Three leads enter each motor pod of our drone through a window, and water that gets into the arm's tube must stay out of the pod. The window is 28 x 9.5 mm with 3 mm corners, and narrows by 1° a side going inward. It is at least 5 mm deep. Its centre is 2 mm below the tube's axis. Two of the leads are 4.5 mm across and one is 2 mm.

On the tube's side, a metal ring with a 20 mm bore, centred on the tube's axis, ends flush with the start of the window and can back up whatever you put there. The leads come through that bore. The pod is hosed down daily and sees crop chemicals and vibration, but no real pressure. The seal is threaded on the leads before it goes in. Plan for 3,000 a year.

With no pressure to hold, a flat rubber plug is enough, and a flat shape can be cut from 4 mm sheet with a steel-rule die, without a mould. EPDM stands up to water and weather.

The plug is 28.8 x 10.3 mm with 3.4 mm corners, so it is 0.4 mm larger than the window on every side. Pushing it in squeezes the rubber inward, and that closes the lead holes, which are cut at the leads' own sizes: 4.5, 2 and 4.5 mm in one row. The leads therefore thread in easily beforehand. The outer holes are 5.5 mm from the middle. Their far edges lie 8.1 mm from the tube's axis, inside the ring's 10 mm radius, while the plug's ends reach past the bore and are held by the ring. At least 2.2 mm of rubber stays between holes.

The model, in FreeCAD:

```python
"""Pod seal. Drawn on the arm's leads and pushed into the pod's window, where the metal ring keeps it.
The tube's axis is at x = y = 0; x runs across the window and y points up."""

import FreeCAD as App
import Part
from FreeCAD import Vector

POD_WINDOW_W = 28
POD_WINDOW_H = 9.5
POD_SEAL_L = 4
LEADS_Z, ARM_LEADS = -2, [(5.5, 4.5), (-5.5, 4.5), (0, 2)]  # height of the leads; then place across the window and diameter of the plus, minus and pulse lead


def lead_ways(start, end):
    return [Part.makeCylinder(d / 2, end - start, Vector(y, LEADS_Z, start)) for y, d in ARM_LEADS]


width = POD_WINDOW_W + 2 * 0.4
height = POD_WINDOW_H + 2 * 0.4

seal = Part.makeBox(width, height, POD_SEAL_L, Vector(-width / 2, LEADS_Z - height / 2, 0))
corners = [e for e in seal.Edges if abs(e.CenterOfMass.z - POD_SEAL_L / 2) < 0.01]
seal = seal.makeFillet(3.4, corners)
seal = seal.cut(lead_ways(0, POD_SEAL_L))

result = seal
Part.show(result)
```
